- The moving jaw of a small vice that grips a knife blade by its flat side.
- Datum: axis of the thumb screw where it enters the jaw's front face.
- Thumb screw: plain tip 6.4 mm in diameter, 13 mm long, with a groove 4.6 mm in diameter and 4.4 mm wide, centred 7 mm in. It turns in the jaw, pushes with up to 600 N and must also pull the jaw back.
- Guide pin: 8 x 40 mm dowel, 18 mm below the axis, fast in the jaw and sliding in the vice's front wall.
- Vice throat: 35 mm between walls 30 mm wide, floor 27 mm below the axis, top 17 mm above it.
- A 3 mm pad covers the rear face; 12 mm must stay open for the blade.
- Narrow blades are gripped only near the top.
- Gritty dust and damp. Yearly need: 120.

The throat sets the thickness: 35 - 12 - 3 = 20 mm. The jaw is 30 mm wide like the walls and 43 mm high, level with their top and 1 mm clear of the floor, so grit there doesn't lift it.

The screw's tip turns in a 7 mm bore, 13 mm deep, and pushes on its bottom, with 7 mm of steel behind. An M4 hole from the side meets the bore 7 mm in. A set screw there stands in the tip's groove without touching it, and draws the jaw back when the thumb screw is undone. That saves a return spring.

A narrow blade at the top tries to tip the jaw. The dowel stops this; it presses into a 7.98 mm hole drilled and reamed right through, so neither tool needs a depth stop.

I mill the jaw from 42CrMo4 bar, because the turning tip bears on it at each clamping, and nickel plate it against rust.

The part in OpenSCAD (millimetres):

```openscad
// Vice jaw.

$fn = 96;

VICE_W = 30;
VICE_ZS = [-10, 56];
THROAT_Z = 12;
JAW_T = 20;
JAW_PIN_Y = 7;
THUMB_Z = 39;
SPIGOT = [6.4, 13];
JAW_BORE = 7;
JAW_LIFT = 1;
GUIDE_PIN = [8, 40];
GUIDE_PIN_Z = 21;
PIN_FIT = 0.02;

JAW_ZS = [THROAT_Z + JAW_LIFT - THUMB_Z, VICE_ZS[1] - THUMB_Z];

eps = 0.01;

module bore() {
    translate([0, -eps, 0])
        rotate([-90, 0, 0])
            cylinder(d = JAW_BORE, h = SPIGOT[1] + eps);
}

module guide_hole() {
    translate([0, -eps, GUIDE_PIN_Z - THUMB_Z])
        rotate([-90, 0, 0])
            cylinder(d = GUIDE_PIN[0] - PIN_FIT, h = JAW_T + 2 * eps);
}

module pin_hole() {
    translate([0, JAW_PIN_Y, 0])
        rotate([0, -90, 0])
            cylinder(d = 4, h = VICE_W / 2 + eps);
}

module jaw() {
    difference() {
        translate([-VICE_W / 2, 0, JAW_ZS[0]])
            cube([VICE_W, JAW_T, JAW_ZS[1] - JAW_ZS[0]]);
        bore();
        guide_hole();
        pin_hole();
    }
}

jaw();
```
